Ten power terminals stand in a row on an energy meter's circuit board. This part holds and insulates their metal.

Heights are from the board, depths from the screw axes.
- Pitch 8.5 mm; 230/400 V.
- Each steel cage, 6 mm wide and 5.2 mm deep, slides up 3.6 mm, its top reaching 15.6 mm. It may not turn under 0.5 N·m. Its guard, 2.3 mm wide, hangs up to 4.1 mm in front.
- Each contact bar, 3.4 x 1.5 mm, lies at 5.9 mm, from 4.3 mm in front to a soldered leg ending 5.95 mm behind. It takes the screwdriver's push.
- Screw heads, 5 mm wide with tops at 22.4 mm, stay captive.
- Wires up to 2.56 mm thick leave funnels in the case, 3.7 x 4.6 mm, centred at 4.1 mm, 5.9 mm in front.
- Room: 84.9 mm long, 23.9 mm high, 7.8 mm behind.
- Flame class V0; -25 to +55 °C; 50,000 a year.

One strip for all ten poles keeps the pitch and needs placing only once. It is injection moulded in PA6 V0, which insulates, meets the flame class and is tough enough for pressed-in contacts.

Cages and screws enter from below. Each pocket is 6.55 x 5.75 mm at the board and narrows upward, so its flat walls stop the cage turning: 0.5 / 0.0052 = 96 N on each side. About 1.95 mm of plastic stays between pockets.

A 4.4 mm hole above each 5 mm screw head admits the screwdriver but keeps the screw in.

Contacts come from behind into seats 3.3 mm wide, a press fit of 0.1 mm. The bar rests on the rear wall and on two ledges beside the wire entry, so the screwdriver's push goes into the body and not the solder.

The entry is 2.7 mm wide and flares to 4.2 x 5.1 mm, wider than the case's funnel, so a wire meets no ledge. The strip is 84.3 mm long and has 0.3 mm at each end to swell in moist air.

CAD program (build123d, mm):

```python
"""Main terminal body. The board's top is z = 14.6, not 0; the screw axes stand at y = 0, and wires come from -Y."""

from math import radians, tan
from types import SimpleNamespace
from build123d import *

ADD = Mode.ADD
CUT = Mode.SUBTRACT
SHOULDER = 40
WALL, DRAFT, PLAY = 1.5, 0.6, 0.2
BOARD_T = 1.6
POWER_Z = 13
POWER_TOP = POWER_Z + BOARD_T
BAR_Z = 20.5
FUNNEL = 30
BODY_TOP = SHOULDER - WALL - 0.3
BODY_FRONT = 5.6
BAR_NOSE = 4.3
BAR_GRIP = 0.05
MAIN = SimpleNamespace(pitch=8.5, places=10, hole=5.4, mouth=(5.6, 6.5), thread=3, lead=0.5, shank=13, head=5, head_h=2, slot=0.8, slot_h=0.8, cross=3.2, throat=4.4,
                       sheet=1, width=6, length=5.2, opening=3.6, entry=2.7, bar_w=3.4, bar_t=1.5, pin_w=1.5, reach=5.2, drill=2.3)
AUX = SimpleNamespace(pitch=5.08, places=15, hole=4, mouth=(3.9, 5), thread=2, lead=0.4, shank=12, head=3.4, head_h=1.6, slot=0.5, slot_h=0.8, cross=0, throat=2.8,
                      sheet=0.6, width=3.9, length=5, opening=2.8, entry=1.8, bar_w=2.4, bar_t=1.2, pin_w=1.2, reach=4.7, drill=1.9)
for kind in (MAIN, AUX):
    kind.x = [(k - (kind.places - 1) / 2) * kind.pitch for k in range(kind.places)]
    kind.bar_top, kind.mouth_z = BAR_Z + kind.bar_t, BAR_Z - kind.opening / 2
    kind.cage_top = kind.bar_top + 4.6 * kind.sheet
    kind.lip = kind.bar_top + kind.shank + kind.head_h + PLAY  # keeps the screw captive
    kind.guard_w, kind.guard_end = kind.entry - 2 * PLAY, BAR_Z - 2 * kind.opening + PLAY  # the guard shuts the entry under a raised cage


def pad(z0, z1, size, *places, r=0, taper=DRAFT, on=Plane.XY, mode=ADD):
    """Extrudes a circle (diameter), rectangle (x, y) or polygon at each place from z0 to z1; its draft narrows it on the way."""
    with BuildPart(mode=Mode.PRIVATE) as block:
        with BuildSketch():
            if isinstance(size, list):
                Polygon(*size, align=None)
            elif not isinstance(size, tuple):
                Circle(size / 2)
            elif r:
                RectangleRounded(*size, r)
            else:
                Rectangle(*size)
        extrude(amount=abs(z1 - z0), taper=taper if abs(z1 - z0) > 2 else 0)
    add([on.location * Pos(x, y, z0) * Rot(Y=180 * (z1 < z0)) * block.part for x, y in places or [(0, 0)]], mode=mode)


def prism(x0, x1, *corners, mode=ADD):
    """Extrudes a polygon of (y, z) corners from x0 to x1."""
    with BuildSketch(Plane.YZ.offset(x0)) as side:
        Polygon(*corners, align=None)
    extrude(side.sketch, abs(x1 - x0), dir=(1 if x1 > x0 else -1, 0, 0), mode=mode)


def screwdriver_holes(kind, mode):
    pad(kind.lip, BODY_TOP, kind.throat, *[(x, 0) for x in kind.x], taper=0, mode=mode)


def wire_entries(kind, mode):
    """Each goes on where the case's funnel ends, and is wider there."""
    places, flare = [(x, kind.mouth_z) for x in kind.x], BODY_FRONT + 1 - BAR_NOSE
    wider = 2 * flare * tan(radians(FUNNEL))
    pad(BAR_NOSE + flare, BAR_NOSE, (kind.entry + wider, kind.opening + wider), *places, taper=FUNNEL, on=Plane.XZ, mode=mode)
    pad(BAR_NOSE, BAR_NOSE - 1, (kind.entry, kind.opening), *places, on=Plane.XZ, mode=mode)


def bar_seats(kind, mode):
    """A contact is pressed in from behind, through the cage; its bar is gripped from both sides and above, and lies on the rear wall and on two ledges beside the entry."""
    leg, bend, half, roof = kind.reach - kind.bar_t / 2, 0.8 * kind.bar_t, kind.bar_w / 2 - BAR_GRIP, kind.bar_top - BAR_GRIP
    for x in kind.x:
        prism(x - half, x + half, (-BAR_NOSE, BAR_Z), (leg - bend, BAR_Z), (leg, BAR_Z - bend), (leg, roof), (-BAR_NOSE, roof), mode=mode)
    low, high = POWER_TOP - 1, kind.bar_top + 0.1
    pad(-leg - 4, 0.1 - leg, (kind.bar_w + 0.3, high - low), *[(x, (low + high) / 2) for x in kind.x], on=Plane.XZ, mode=mode)


kind = MAIN

poles, wall = [(x, 0) for x in kind.x], 1
deep, bore = kind.length + 2 * PLAY, kind.head + PLAY
long, guard = kind.x[-1] * 2 + kind.width + 1.8, kind.length / 2 + 1.5 * kind.sheet + PLAY
roof, back = kind.cage_top + kind.opening + PLAY, kind.reach + kind.bar_t / 2 + wall
with BuildPart() as body:
    pad(POWER_TOP, roof + wall, (long, deep + 2 * wall))
    if kind is MAIN:  # room for a foot and a tower to each pole
        pad(POWER_TOP, kind.bar_top + wall, (kind.width, back + BODY_FRONT), *[(x, (back - BODY_FRONT) / 2) for x in kind.x])
        pad(roof + wall, BODY_TOP, bore + 2 * wall, *poles)
    else:
        pad(POWER_TOP, kind.bar_top + wall, (long, back + BODY_FRONT), (0, (back - BODY_FRONT) / 2))
        pad(roof + wall, BODY_TOP, (long - 0.4, bore + 2 * wall), r=wall)
    pad(POWER_TOP, roof, (kind.width + 0.55, kind.length + 0.55), *poles, mode=CUT)
    pad(POWER_TOP, BAR_Z, (kind.entry + 0.15, guard + 0.1), *[(x, -guard / 2 - 0.05) for x in kind.x], mode=CUT)
    pad(roof, kind.lip, bore + PLAY, *poles, mode=CUT)
    screwdriver_holes(kind, CUT)
    wire_entries(kind, CUT)
    bar_seats(kind, CUT)

result = body.part
```
